A palletizing robot stands on a hollow welded pedestal, and this piece joins the pedestal's walls to the concrete of a dusty, hosed-down bag plant; 400 are needed a year. Measured from the centre, the walls form a square of 1,100 mm over the outside and are 8 mm thick, and on two opposite walls 10 mm ribs at ±235 mm reach 60 mm inward; M24 resin anchors and M24 levelling screws must all be reached from outside, within a plot 1.5 m square. It carries 2,000 kg and a tilting moment of 23 kN m in any direction.

The tilting moment sets the anchors. Eight 25 mm holes lie on a square of 1,194 mm, so three anchors share the pull on one side: 23 / (3 x 1.194) = 6.4 kN each. When the moment tilts the pedestal over a corner, the outermost anchor takes √2 times as much, 9.1 kN. The anchors stand 47 mm outside the wall, which puts a corner anchor 66 mm from the walls' corner. In 20 mm plate, taking a strip 100 mm wide, that bends to 9,100 x 66 / 6,667 = 90 MPa, which S235 bears easily.

The plate is 1,280 mm square, which leaves a 90 mm ledge around the walls for anchors and spanners. Four M24 threads for levelling sit 87 mm from the corner anchors, so neither head blocks the other.

Inside, a 940 mm window removes nearly 140 kg. The ledge that remains still carries the ribs, which end 12 mm short of the window. Outline, window and anchor holes are laser-cut in one go and the threads follow in a jig. The edges are broken by 0.4 mm for the hands that move it.

The part in FreeCAD (millimetres):

```python
"""Pedestal foot."""

import FreeCAD as App
import Part
from FreeCAD import Vector

PEDESTAL_W = 1100
CLEAR = {3: 3.4, 4: 4.5, 5: 5.5, 6: 6.6, 8: 9, 10: 11, 12: 13.5, 16: 17.5, 20: 22, 24: 25}


def grid(xs, ys):
    return [(x, y) for x in xs for y in ys]


EDGE_BREAK = 0.4


def centred(length, width, r, t):
    block = Part.makeBox(length, width, t, Vector(-length / 2, -width / 2, 0))
    corners = [e for e in block.Edges if abs(e.CenterOfMass.z - t / 2) < 1e-3]
    corners = [e for e in corners if abs(e.Vertexes[0].Z - e.Vertexes[1].Z) > t / 2]
    return block.makeFillet(r, corners)


def holes(spots, d, depth):
    return [Part.makeCylinder(d / 2, depth, Vector(x, y, 0)) for x, y in spots]


FOOT_PLATE_T = 20

plate = centred(PEDESTAL_W + 180, PEDESTAL_W + 180, 30, FOOT_PLATE_T)
window = centred(PEDESTAL_W - 160, PEDESTAL_W - 160, 60, FOOT_PLATE_T)
floor_anchors = holes([p for p in grid((-597, 0, 597), (-597, 0, 597)) if any(p)], CLEAR[24], FOOT_PLATE_T)
levelling_screws = holes(grid((-597, 597), (-510, 510)), 24, FOOT_PLATE_T)

part = plate.cut([window, *floor_anchors, *levelling_screws]).Solids[0]

# every edge of the bottom and top faces
rims = [e for e in part.Edges if abs(e.CenterOfMass.z - FOOT_PLATE_T / 2) > FOOT_PLATE_T / 2 - 1e-3]
result = part.makeChamfer(EDGE_BREAK, rims)
Part.show(result)
```
